- Upper clamp plate of a small quadcopter: holds four arms down and carries the board stack and the cage's legs.
- Datum: craft centre on the ground; x aft, y right, z up.
- Arms: top faces at z = 12, heading 45.5° from the x axis. M3 screws from below at (±9.1, ±9.3) and (±26.3, ±26.8); the inner ones end at z = 15.5, the outer ones run on into the legs.
- Leg feet stand on the plate: x = ±23.2 to 29.2, y = ±23 to 30. Knocks push them outward.
- Boards: M3 screws on a 30.5 mm square, heads below, over the arms.
- Side covers: barbed tabs, 3.6 × 1.4, at (±17, ±22.4).
- Three 1.7 mm motor leads climb past each corner, their centre lines at x = ±30.2 to 34.4, y = ±24 to 32. The innermost is at z = 13.8 where y = ±32, and at z = 15.3 where y = ±28.9.
- A hard landing pulls each inner screw with about 115 N.
- 1,500 a year, outdoor use.

The inner arm screws and the stack screws need threads in the plate itself, so it is milled from 7075-T6 and anodised. A laminate plate would need pressed-in nuts.

The plate is an X over the arms, 2.5 mm thick. That alone gives an M3 screw five turns, so 1.5 mm bosses join each inner hole to its stack hole and give the inner screw seven. The stack screws' countersinks are 6.8 mm wide, which drops the heads 0.2 mm below the clamping face and lets the arms lie flat.

Raised blocks stand 0.1 mm outboard of each leg's foot and take the outward knocks, so the single screw there doesn't have to. Beside each foot the corner is notched back to x = 30.1 for the motor leads, and the upper edges are chamfered 0.8 mm. The innermost lead overhangs the notch's edge, but by then it has climbed over the chamfer, which it all but touches.

The tab slots have recesses 1.1 mm deep in the underside, where the covers' barbs catch. A centre hole and four 6 mm windows take out some mass.

CAD program (build123d, mm):

```python
"""Middle plate."""

from math import atan2, cos, degrees, radians, sin
from build123d import *

MOTOR_X, MOTOR_Y = 80.5, 82
ARM_ANGLE = degrees(atan2(MOTOR_Y, MOTOR_X))
CORNERS = [(-1, -1), (-1, 1), (1, 1), (1, -1)]  # front left, front right, rear right, rear left
SIDES = (-1, 1)  # left, right
BOTTOM_Z = 3.5
BOTTOM_T = 2.5
ARM_T = 6
MID_T = 2.5
ARM_Z = BOTTOM_Z + BOTTOM_T
DECK_Z = ARM_Z + ARM_T  # the face that motors and middle plate stand on
MID_Z = DECK_Z + MID_T
M3 = 3
M3_CLEAR = 3.2
SUNK_HEAD_D = 6
SUNK_HEAD_RIM = 0.2
SINK_D, STACK_SINK = SUNK_HEAD_D + 2 * SUNK_HEAD_RIM, 0.2  # it takes that head flush; the stack screws' heads lie deeper, clear of the arms
WAIST = (24.4, 6.2, 25)  # u, v, radius
PLATE_END = 43
PLATE_END_HALF = 5.7
INNER_BOLT, OUTER_BOLT = 13, 37.5
STACK_PITCH, STACK_BOSS_D, STACK_BOSS_H = 30.5, 6.4, 1.5  # 30.5 flight stack pattern
CENTRE_HOLE, MID_WINDOW_D, MID_WINDOWS = 8, 6, [(15.5, 0), (0, 15.5), (-15.5, 0), (0, -15.5)]
LEAD_NOTCH = [(33.2, 25.6, 0.8), (30.1, 26.4, 2.2), (30.1, 30.7, 1)]  # the motor leads climb through it
MID_BEVEL = 0.8
BLOCK_Z = 18.6
BLOCK_BASE = [(22.6, 30.1), (26.2, 33.7), (29.3, 30.8), (29.3, 30.1)]
BLOCK_TOP = [(24.2, 30.1), (24.8, 30.9), (29.3, 30.8), (29.3, 30.1)]
SIDE_TAB_W = 3.6
SIDE_TAB_T = 1.4
SIDE_TAB_PLAY = 0.2
LOWER_TAB_X = (-17, 17)
LOWER_TAB_Y = 22.4
TAB_BARB, BARB_ROOM = 0.8, 1.1  # each tab's barb faces inboard and catches in a recess on the far side of its plate


def outline(points, plane=Plane.XY):
    """A polygon on a plane; a third number rounds that corner."""
    area = sum(a[0] * b[1] - a[1] * b[0] for a, b in zip(points, [*points[1:], points[0]]))
    with BuildSketch(plane) as sketch:
        Polygon(*[p[:2] for p in (points if area > 0 else points[::-1])], align=None)
        for x, y, *radius in points:
            if radius and radius[0]:
                fillet(sketch.vertices().sort_by_distance((x, y, 0))[0], radius[0])
    return sketch.sketch


def both_sides(half):
    """A half outline and its mirror image across the first axis."""
    return [*half, *[(p[0], -p[1], *p[2:]) for p in half[::-1]]]


def level(z):
    return Plane.XY.offset(z)


def on_arm(u, v=0, *radius):
    """A point of the rear right arm in the frame's x and y."""
    c, s = cos(radians(ARM_ANGLE)), sin(radians(ARM_ANGLE))
    return (u * c - v * s, u * s + v * c, *radius)


def four(x, y):
    return [(sx * x, sy * y) for sx, sy in CORNERS]


def pairs(points):
    return [(x, side * y) for x, y in points for side in SIDES]


def tab_slots(xs, y, z, barb=0):
    """Slots for the side covers' tabs; with barb, the wider recesses that their barbs catch in."""
    with BuildSketch(level(z)) as slots:
        with Locations(*pairs([(x, y - barb / 2) for x in xs])):
            RectangleRounded(SIDE_TAB_W + SIDE_TAB_T + 2 * SIDE_TAB_PLAY, SIDE_TAB_T + 2 * SIDE_TAB_PLAY + barb, 0.8)
    return slots.sketch


def cross_half(notch=None):
    """The right half of the X that the two clamp plates share, from the rear."""
    u, v, r = WAIST
    quarter = [on_arm(u, -v, r), *(notch or [on_arm(PLATE_END, -PLATE_END_HALF, 1)]), on_arm(PLATE_END, PLATE_END_HALF, 1), on_arm(u, v, r)]
    return [*quarter, *[(-x, y, r) for x, y, r in quarter[::-1]]]


STACK_HOLES = four(STACK_PITCH / 2, STACK_PITCH / 2)
INNER_HOLES, OUTER_HOLES = four(*on_arm(INNER_BOLT)), four(*on_arm(OUTER_BOLT))

with BuildPart() as plate:
    extrude(outline(both_sides(cross_half(LEAD_NOTCH)), level(DECK_Z)), MID_T)
    chamfer(plate.edges().group_by(Axis.Z)[-1], MID_BEVEL)
    for sx, sy in CORNERS:  # blocks that back the legs' feet
        base, top = [[(sx * x, sy * y) for x, y in points] for points in (BLOCK_BASE, BLOCK_TOP)]
        loft([outline(base, level(MID_Z - MID_BEVEL)), outline(top, level(BLOCK_Z))], ruled=True)
    with BuildSketch(level(MID_Z)):  # bosses that lengthen the threads
        for inner, outer in zip(INNER_HOLES, STACK_HOLES):
            SlotCenterPoint((Vector(inner) + Vector(outer)) / 2, outer, STACK_BOSS_D)
    extrude(amount=STACK_BOSS_H)
    with Locations(*INNER_HOLES):
        Hole(M3 / 2)
    with Locations(*OUTER_HOLES):
        Hole(M3_CLEAR / 2)
    with Locations(*[Location((x, y, DECK_Z), (180, 0, 0)) for x, y in STACK_HOLES]):
        CounterSinkHole(M3 / 2, SINK_D / 2 + STACK_SINK, counter_sink_angle=90)
    Hole(CENTRE_HOLE / 2)
    with Locations(*MID_WINDOWS):
        Hole(MID_WINDOW_D / 2)
    extrude(tab_slots(LOWER_TAB_X, LOWER_TAB_Y, DECK_Z), MID_T, mode=Mode.SUBTRACT)
    extrude(tab_slots(LOWER_TAB_X, LOWER_TAB_Y, DECK_Z, TAB_BARB), BARB_ROOM, mode=Mode.SUBTRACT)

result = plate.part
```
